Four posts tie a quadcopter's frame to the battery deck above and hold the outer skins. Radii count from the body axis, heights from the frame's underside.

- Frame: 6 mm thick, with a 3.4 mm hole at radius 29 and a slot 6.3 mm wide, open outward from radius 32.1.
- Deck: underside at 48, with a 3.4 mm hole at radius 35.5.
- Skins: pads touch the post at radius 39.2, with M2 screws at heights 20 and −20.
- Circuit boards reach radius 31.1 below the frame and 29.7 above it. Standoffs on the frame reach 24.8.

In a topple the cage on the deck pulls or pushes one post with about 200 N. Skins must come off and on many times. Dry, outdoor use; we need 1,200 a year.

All the screws lie in one plane, so the post can be a flat profile. It is laser cut from 6 mm aluminium 6061, then drilled and tapped in a jig. Metal threads survive repeated removal of the skins.

The shank runs from radius 32.2 to 39.2 and from height −25 to 48, passing through the frame's slot, which stops it turning. That leaves 1.1 mm to the nearest board. A foot, 7 mm high, reaches in to radius 25.5 over the frame and takes an M3 screw from below. The deck screws into the top end, tapped 9 mm deep.

Foot and deck screws are 6.5 mm apart in radius, so 200 N bends the shank with at most 1.3 N m. At the upper M2 hole, where 4 of the 6 mm remain, that is about 40 MPa, with plenty in hand.

The model, in build123d:

```python
"""Post. Ties frame, deck and both shells together. X points outward."""

from build123d import *

SIDE_Z = 20
FRAME_T = 6
POST_T, POST_IN, POST_OUT, POST_LOW = 6, 32.2, 39.2, -25
FOOT_IN, FOOT_H, FOOT_SCREW_R, DECK_SCREW_R, POST_TAP = 25.5, 7, 29, 35.5, 9
DECK_Z = 48

foot_top = FRAME_T + FOOT_H
with BuildPart() as post:
    with BuildSketch(Plane.XZ) as side:
        Polygon((POST_IN, POST_LOW), (POST_OUT, POST_LOW), (POST_OUT, DECK_Z), (POST_IN, DECK_Z), (POST_IN, foot_top),
                (FOOT_IN, foot_top), (FOOT_IN, FRAME_T), (POST_IN, FRAME_T), align=None)
        chamfer(side.vertices().group_by(Axis.Y)[0], 1)
        chamfer(side.vertices().group_by(Axis.Y)[-1], 0.5)
    extrude(amount=POST_T / 2, both=True)
    with Locations((FOOT_SCREW_R, 0, foot_top)):
        Hole(1.5, FOOT_H)
    with Locations((DECK_SCREW_R, 0, DECK_Z)):
        Hole(1.5, POST_TAP)
    with Locations(Plane.YZ.offset(POST_OUT)), Locations((0, SIDE_Z), (0, -SIDE_Z)):
        Hole(1, POST_OUT - POST_IN)

result = post.part
```
